- One of two diagonal members in the welded base of a positioner. They lead the bending moment of a single post forward to the front cross member.
- Datum: the machine's centreline at the rear face of the front cross member; x to the rear, y sideways.
- Front end: meets that upright face (x = 0), centred at y = 379 mm.
- Rear end: meets the side of an upright spine at y = 10 mm. The brace runs at 34° to the centreline.
- Cross member and spine are both 120 mm high, with tops level.
- A 20 mm base plate lies on top from x = 369 mm rearward. A pad of 92 × 76 mm is welded on top at x = 55, y = 339, turned 47° from the centreline.
- Load: 15 kN, vertical, at the front end.
- Indoors, painted with the base. 80 a year.

Behind x = 369 mm the base plate stiffens everything, so I treat the brace as a cantilever from there: 369 / cos 34° = 445 mm long, with 15 kN at its tip, or 6.7 kN·m. A rectangular tube of 60 × 120 × 6 mm, set upright, has a section modulus of about 56 cm³ and sees 120 MPa. That suits S355. A flat bar of the same height would twist, since the load enters at an angle.

The height follows the cross member and the spine, so the base plate and the pad lie flat.

Each end is one saw cut. The front is mitred 34° from square to lie on the cross member, the rear 56° to lie along the spine. That long rear cut also gives a long weld where the moment enters. The centreline length is (379 - 10) / sin 34° = 660 mm. The section is symmetrical, so the same piece turned over serves the other side.

The model, in build123d:

```python
"""Brace.

The origin is the middle of the front end, at half height; x runs along the tube to its rear end, not along the machine.
As drawn, with z up, it serves the side at y = -379; turned over about x, it serves the side at y = 379.
"""

import math
from build123d import *

WEB_H = 120
MEMBER_W, MEMBER_WALL, MEMBER_R = 60, 6, 9
BRACE_Y, BRACE_ANGLE = 379, 34
SPINE_T = 20


def sin(a):
    return math.sin(math.radians(a))


def tan(a):
    return math.tan(math.radians(a))


BRACE_L = (BRACE_Y - SPINE_T / 2) / sin(BRACE_ANGLE)


def sawn_tube(width, start, end, start_mitre, end_mitre):
    """Rectangular tube along x, between two mitres."""
    with BuildSketch(Plane.YZ.offset(start - width)) as tube:
        RectangleRounded(width, WEB_H, MEMBER_R)
        RectangleRounded(width - 2 * MEMBER_WALL, WEB_H - 2 * MEMBER_WALL, MEMBER_R - MEMBER_WALL, mode=Mode.SUBTRACT)
    extrude(tube.sketch, amount=end - start + 2 * width)
    split(bisect_by=Plane((start, 0, 0), z_dir=(1, -tan(start_mitre), 0)), keep=Keep.TOP)
    split(bisect_by=Plane((end, 0, 0), z_dir=(1, -tan(end_mitre), 0)), keep=Keep.BOTTOM)


with BuildPart() as brace:
    sawn_tube(MEMBER_W, 0, BRACE_L, BRACE_ANGLE, BRACE_ANGLE - 90)

result = brace.part
```
